- Carries the belt pulley at either end of a linear axis. 400 a year, dry indoor use.
- Datum: the beam's end face, its underside and its centre plane.
- Pulley axis: 40.5 out, 38.65 up. The unit slides in sideways: flanges 54.6 across, bearings 55 x 13 from 32.5 to 45.5 off centre, held by circlips for 58 x 2.15 grooves. Shaft ends at ±50. Up to 1.9 kN a bearing.
- Belt, 60 wide, enters at heights 12.3 to 15 and 62.3 to 65.
- Beam, 128 wide: M6 threads at ±55.5, heights 19.65 and 57.65; 5 mm dowels at ±39, height 16.5.
- Buffer: M6 stud at height 39.5, pushed with up to 5.2 kN.
- Either flank takes a drive: 62 mm spigot, four M6, 40 along the beam by 60 high. An unused flank takes a plug that snaps into a 56 mm groove, from 51.4 to 53.55 off centre.
- A cover shuts the outer end: spigot 64.8 wide and 67.8 high, its middle at height 39; four M3 screws at ±53, heights 10.5 and 70.5.
- A plate above the upper belt run, 70 wide and 10 thick, from height 66 to 81, lies flush with the beam's end face: two M3 screws at ±30, height 75.5.
- Nothing below the underside; stay under 89 high.

Both flanks need the same bearing seat and drive face, so the housing is symmetrical and the seats are bored in line. It is milled from 6061-T6, 128 x 81 x 81 mm. A casting would still need nearly all of these faces cut.

- A pocket 65 wide and 68 high, open at the outer end, holds the pulley. Its width ends where the bearings begin.
- The 55 mm bores run through to the pocket, so the flanges pass with 0.2 mm all round.
- A 12 mm wall stays toward the beam. It has two belt slots, 63 wide, and the buffer's thread.
- The fixing screws sit at the bottom of 71 mm deep passages, with 10 mm under their heads. The passages cross the bores 0.25 mm beyond the shaft's ends, so the screws go in before drive or plug.
- A recess over the upper slot takes a plate that narrows the gap above the belt.

The model, in FreeCAD:

```python
"""End housing. The face that meets the profile lies at y = 0, the cover's face toward -y."""

import FreeCAD as App
import Part
from FreeCAD import Vector

SIDES = (-1, 1)
PITCH = {3: 0.5, 4: 0.7, 5: 0.8, 6: 1.0}
CLEARANCE = {3: 3.4, 4: 4.5, 5: 5.5, 6: 6.6}
LEAD_IN = 0.4
WIDTH = 128
BELT_TOP = 65
BELT_WEB = 1.5
PULLEY_D = 49.7
AXIS_Z = BELT_TOP - BELT_WEB - PULLEY_D / 2
PULLEY_FACE = 62
FLANGE_T = 1
FLANGE_HUB_H = 0.5
BEARING_D = 55
BEARING_W = 13
BEARING_X = PULLEY_FACE / 2 + FLANGE_T + FLANGE_HUB_H
CIRCLIP_X = BEARING_X + BEARING_W
GROOVE_D, GROOVE_W = 58, 2.15
PORT_X, PORT_PITCH = 55.5, 38  # screw ports for the housings
PORTS = [(side * PORT_X, AXIS_Z + up * PORT_PITCH / 2) for side in SIDES for up in SIDES]
END_DOWELS = [(side * 39, 16.5) for side in SIDES]
DOWEL_D = 5
DOWEL_FIT = 0.02  # under size (P7) in the piece that keeps the pin, over size (F7) in the one that comes off it
DOWEL_PRESS = DOWEL_D - DOWEL_FIT
HOUSING_L, HOUSING_H = 81, 81
HOUSING_R, HOUSING_CHAMFER = 1.5, 1
POCKET_W, POCKET_H, POCKET_Z, POCKET_R = 2 * BEARING_X, 68, 39, 8.5
INNER_WALL = 12
BELT_SLOT_W, BELT_SLOT_R = 63, 2.5
BELT_SLOTS = [(9.5, 17.5), (60, 69)]
HOUSING_SINK_D, HOUSING_GRIP = 10.5, 10
HOUSING_DOWEL_DEPTH = 9
PILOT_D, PILOT_DEPTH = 62, 2.5  # H7, centres the drive flange
DRIVE_HOLES, DRIVE_THREAD = (40, 60), 12  # four M6 for the drive flange
BUFFER_Z = 39.5
DISC_PLAY = 0.1
DISC_SKIRT = 10
BARB_GROOVE_D, BARB_GROOVE_X = 56, WIDTH / 2 - PILOT_DEPTH - DISC_SKIRT - DISC_PLAY
COVER_HOLES = (106, 60)
INNER_W, INNER_H, INNER_T = 70, 15, 10
INNER_PLAY = 0.2
INNER_HOLES = 60
INNER_HOLE_Z = 75.5
M3_THREAD = 8


def grid(pitches, columns=2, rows=2):
    return [((i - (columns - 1) / 2) * pitches[0], (j - (rows - 1) / 2) * pitches[1]) for i in range(columns) for j in range(rows)]


def rounded_block(width, height, radius, z, y, depth):
    """A block centred on x = 0 and z, from y toward -y, its edges along y rounded."""
    block = Part.makeBox(width, depth, height, Vector(-width / 2, y - depth, z - height / 2))
    along = [e for e in block.Edges if abs(e.CenterOfMass.y - (y - depth / 2)) < 0.01]
    return block.makeFillet(radius, along)


def drilled_depth(d, thread):
    """A blind thread's core hole runs three pitches deeper."""
    return thread + 3 * PITCH[d]


def tapped_hole(d, thread, mouth, inward):
    """The room of a blind tapped hole, from its mouth inward."""
    room = Part.makeCylinder(d / 2, thread, mouth, inward)
    return room.fuse(Part.makeCylinder((d - PITCH[d]) / 2, drilled_depth(d, thread), mouth, inward))


def plain_hole(d, depth, lead, mouth, inward):
    """The room of a hole with a lead-in, from its mouth inward."""
    room = Part.makeCylinder(d / 2, depth, mouth, inward)
    return room.fuse(Part.makeCone(d / 2 + lead, d / 2, lead, mouth, inward))


COVER_SCREWS = [(x, HOUSING_H / 2 + z) for x, z in grid(COVER_HOLES)]
INNER_SCREWS = [(side * INNER_HOLES / 2, INNER_HOLE_Z) for side in SIDES]
BORE_GROOVES = [(GROOVE_D, CIRCLIP_X), (BARB_GROOVE_D, BARB_GROOVE_X)]
TO_COVER, TO_PROFILE = Vector(0, -1, 0), Vector(0, 1, 0)

housing = rounded_block(WIDTH, HOUSING_H, HOUSING_R, HOUSING_H / 2, 0, HOUSING_L)
ends = [e for e in housing.Edges if abs(e.CenterOfMass.y + HOUSING_L / 2) > 1]
housing = housing.makeChamfer(HOUSING_CHAMFER, ends)

# pulley pocket, belt passages and the seat of the inner plate
rooms = [rounded_block(POCKET_W, POCKET_H, POCKET_R, POCKET_Z, -INNER_WALL, HOUSING_L)]
for low, high in BELT_SLOTS:
    rooms.append(rounded_block(BELT_SLOT_W, high - low, BELT_SLOT_R, (low + high) / 2, 0, INNER_WALL))
rooms.append(rounded_block(INNER_W + 2 * INNER_PLAY, 2 * INNER_H, BELT_SLOT_R, HOUSING_H, 0, INNER_T))

# both sides take a bearing, its circlip, and a sealing disc or the drive
for side in SIDES:
    inward, outward = Vector(-side, 0, 0), Vector(side, 0, 0)
    face = Vector(side * WIDTH / 2, -HOUSING_L / 2, AXIS_Z)
    rooms.append(plain_hole(PILOT_D, PILOT_DEPTH, LEAD_IN, face, inward))
    rooms.append(plain_hole(BEARING_D, WIDTH / 2, LEAD_IN, face + inward * PILOT_DEPTH, inward))
    for d, x in BORE_GROOVES:
        rooms.append(Part.makeCylinder(d / 2, GROOVE_W, Vector(side * x, -HOUSING_L / 2, AXIS_Z), outward))
    for y, z in grid(DRIVE_HOLES):
        rooms.append(tapped_hole(6, DRIVE_THREAD, face + Vector(0, y, z), inward))

for x, z in PORTS:
    mouth = Vector(x, -HOUSING_L, z)
    rooms.append(Part.makeCylinder(HOUSING_SINK_D / 2, HOUSING_L - HOUSING_GRIP, mouth, TO_PROFILE))
    rooms.append(Part.makeCylinder(CLEARANCE[6] / 2, HOUSING_L + 1, mouth, TO_PROFILE))
for x, z in COVER_SCREWS:
    rooms.append(tapped_hole(3, M3_THREAD, Vector(x, -HOUSING_L, z), TO_PROFILE))
for x, z in INNER_SCREWS:
    rooms.append(tapped_hole(3, M3_THREAD, Vector(x, -INNER_T, z), TO_COVER))
for x, z in END_DOWELS:
    rooms.append(plain_hole(DOWEL_PRESS, HOUSING_DOWEL_DEPTH, LEAD_IN, Vector(x, 0, z), TO_COVER))
rooms.append(Part.makeCylinder(6 / 2, INNER_WALL, Vector(0, 0, BUFFER_Z), TO_COVER))

for room in rooms:
    housing = housing.cut(room)

result = housing.removeSplitter()
Part.show(result)
```
